This part closes the oil bath under a gear shaper's rotary table and carries the upper bearing of the table's spindle. Heights are from its seat in the saddle.

- Saddle: bore 600 mm above the seat, with a 20° lead-in for an O-ring from +5.5 to +8, and 560 mm below; eight M8 threads on a 577 mm circle; two 8 mm dowels on 578 mm, reamed once the table runs true.
- Taper roller bearing: 210 × 38 mm, underside at −28; 12 kN downward, sag below 0.02 mm.
- Spindle flange: 240 mm diameter, +10 to +25, to be sealed.
- Table: underside at +25, with a ring groove 536 to 560 mm across, up to +36.
- Worm wheel: screw heads up to −28; within 410 mm diameter a dish, floor at −52, round a 190 mm hub.
- Worm: 54 mm diameter, axis at −48, 294 mm off centre.
- Cutting oil and chips drain at +8 and must stay out of the bath.
- Crane handling; 40 a year.

The bearing loads the lid far inside its seat, so depth against sag decides the shape. The casting fills the height between wheel and table: 48 mm over the wheel, 3 mm clear of the screw heads, and up to 72 mm where a ring dips into the dish, 3 mm above its floor. I expect 0.015 mm of sag at 12 kN, still to be tested. Ductile iron is stiffer than grey iron.

The rim on the seat can be thin: 12,000/(π × 556 × 8) = 0.9 N/mm² in shear at 8 mm.

That rim's top is level with the drain and forms a moat. Inside it a lip rises 26 mm into the table's groove, 2 mm clear, so oil would have to climb to get in. An O-ring seals the rim's outer edge, and a 270 mm bore takes the flange's shaft seal. But the eight screws and two dowels pierce the moat's floor inside the O-ring, where cutting oil could seep past them into the bath. So I have them fitted with an oil-proof, non-setting sealing compound, under the screw heads and round the dowels. It lets the lid come off again, and must be renewed each time it does.

The lower outer edge is bevelled, which leaves 7 mm to the worm where a square edge would leave 1 mm. Two M12 holes take eye bolts.

CAD program (build123d, mm):

```python
"""Table lid. The origin is on the table's axis, 790 below the seat that the brief measures from."""

import math
from functools import cache
from typing import NamedTuple
from build123d import *

LEFT, RIGHT, FRONT, BACK, DOWN, UP = (Vector(v) for v in ((-1, 0, 0), (1, 0, 0), (0, -1, 0), (0, 1, 0), (0, 0, -1), (0, 0, 1)))
ADD = Mode.ADD
CUT = Mode.SUBTRACT
STANDING, HANGING = (Align.CENTER, Align.CENTER, Align.MIN), (Align.CENTER, Align.CENTER, Align.MAX)


def polar(r, degrees):
    return r * math.cos(math.radians(degrees)), r * math.sin(math.radians(degrees))


def circle(d, count, start=0):
    return [polar(d / 2, start + 360 * k / count) for k in range(count)]


class Screws(NamedTuple):
    """A set of screws: spots on the joint face at seat, and grip from there to the heads."""
    standard: str
    d: int
    length: int
    seat: Location
    spots: list
    grip: float

    def on(self, frame):
        return [frame.inverse() * self.seat * Pos(u, v) for u, v in self.spots]


CLEAR = {3: 3.4, 4: 4.5, 5: 5.5, 6: 6.6, 8: 9, 10: 11, 12: 13.5, 16: 17.5, 20: 22}
COUNTERBORE = {5: 10, 6: 11, 8: 14, 10: 18, 12: 20, 16: 26, 20: 33}
BEARINGS = {"6205": (25, 52, 15), "6008": (40, 68, 15), "32008": (40, 68, 19), "32211": (55, 100, 26.75),
            "32213": (65, 120, 32.75), "32926": (130, 180, 32), "32930": (150, 210, 38)}  # bore, outside, width
PLAY = 0.04
HOUSINGS = {name: outside - (0 if name.startswith("6") else 0.03 if outside < 100 else 0.04)
            for name, (_, outside, _) in BEARINGS.items()}  # H6 round a ball bearing, which can slide; N7 round a taper roller bearing
CORD = 2.5
SHAFT_SEALS = {40: (52, 7), 90: (110, 8), 130: (160, 12), 240: (270, 15)}  # DIN 3760, shaft: outside, width
TABLE_Y = -135
TABLE_UNDER = 815
TABLE_LID_D, TABLE_LID_Z = 600, 790
UPPER_BEARING_Z = 762
HUB_DISH, HUB_DISH_Z = (95, 205), 738  # radii and floor of the dish in the wheel hub, which the lid's ring reaches into
LID_TOP_Z, LID_DOWEL, LID_DOWELS = TABLE_UNDER - 2, (8, 16), circle(578, 2, 45)  # reamed through lid and saddle once the table runs true
WHEEL_W = 36
TABLE_WORM_Z = 742
MOAT_Z, LIP_Z, LID_RING_Z, SPINDLE_FLANGE_D = TABLE_LID_Z + 8, TABLE_UNDER + 9, TABLE_LID_Z + 3.5, 240  # the drained moat under the table, and its inner lip
LID_EYES = circle(400, 2)
SADDLE = Pos(0, TABLE_Y, 0)
SUNK = "ISO10642"
TABLE_LID_SCREWS = Screws(SUNK, 8, 20, SADDLE * Pos(0, 0, TABLE_LID_Z), circle(577, 8, 22.5), MOAT_Z - TABLE_LID_Z)


def plane_of(axis, at):
    """The plane across an axis; its two coordinates are the other axes in the order x, y, z."""
    return {"x": Plane.YZ.offset(at), "y": Plane.XZ.offset(-at), "z": Plane.XY.offset(at)}[axis]


def pull(sketch, axis, span, mode):
    way = {"x": RIGHT, "y": BACK, "z": UP}[axis]
    extrude(plane_of(axis, min(span)) * sketch, amount=max(span) - min(span), dir=way, mode=mode)


def boss(axis, at, d, span, mode=ADD):
    """Rounds of diameter d along the axis, at one place or a list of places."""
    with BuildSketch() as s:
        with Locations(*(at if isinstance(at, list) else [at])):
            Circle(d / 2)
    pull(s.sketch, axis, span, mode)


def bore(axis, at, d, span):
    boss(axis, at, d, span, CUT)


def outline(corners):
    """A face from corners (u, v) or (u, v, radius)."""
    points = [c[:2] for c in corners]
    if sum(a[0] * b[1] - b[0] * a[1] for a, b in zip(points, points[1:] + points[:1])) < 0:
        points.reverse()
    with BuildSketch() as s:
        Polygon(*points, align=None)
        for u, v, r in (c for c in corners if len(c) > 2):
            fillet(s.vertices().sort_by_distance((u, v, 0))[0], r)
    return s.sketch


def turned(corners, mode=ADD):
    """A body of revolution about z from corners (radius, z)."""
    revolve(Plane.XZ * outline(corners), Axis.Z, mode=mode)


def clearance(screws, frame=None, sunk=0):
    """Clearance holes for a set of screws in a piece that lies at frame (their seat, if left out)."""
    d, grip = screws.d, screws.grip
    with Locations(*screws.on(screws.seat if frame is None else frame)):
        Cylinder(CLEAR[d] / 2, grip, align=STANDING, mode=CUT)
        with Locations((0, 0, grip)):
            if screws.standard == "ISO10642":
                Cone(d / 2, 1.12 * d, 0.62 * d, align=HANGING, mode=CUT)
            if sunk:
                Cylinder(COUNTERBORE[d] / 2, sunk, align=STANDING, mode=CUT)


def ring_groove(d, z):
    """Groove for an O-ring that runs in a bore of d."""
    turned([(r, z + side * 0.66 * CORD) for r, side in ((d / 2 + 1, -1), (d / 2 - 2, -1), (d / 2 - 2, 1), (d / 2 + 1, 1))], CUT)


@cache
def make_table_lid():
    cup, seal, r, low = HOUSINGS["32930"] / 2, SHAFT_SEALS[SPINDLE_FLANGE_D][0] / 2, (TABLE_LID_D - PLAY) / 2, UPPER_BEARING_Z
    over_hub, over_wheel, well = HUB_DISH_Z + 3, TABLE_WORM_Z + WHEEL_W / 2 + 5, HUB_DISH[1]
    with BuildPart() as p:  # its deep ring sags 0.015 at 12 kN; the lip is a labyrinth in the table's groove
        turned([(98, over_hub), (well - 8, over_hub), (well, over_wheel), (262, over_wheel), (278, low + 10), (278, TABLE_LID_Z), (r, TABLE_LID_Z), (r, MOAT_Z),
                (278, MOAT_Z), (278, LIP_Z), (270, LIP_Z), (270, LID_TOP_Z), (seal, LID_TOP_Z), (seal, MOAT_Z), (cup, MOAT_Z), (cup, low), (98, low)])
        ring_groove(TABLE_LID_D, LID_RING_Z)
        bore("z", LID_EYES, 12, (LID_TOP_Z - 22, LID_TOP_Z))
        bore("z", LID_DOWELS, LID_DOWEL[0], (TABLE_LID_Z, MOAT_Z))
        clearance(TABLE_LID_SCREWS, SADDLE)  # sealing compound goes under the heads and round the dowels
    return p.part


result = make_table_lid()
```
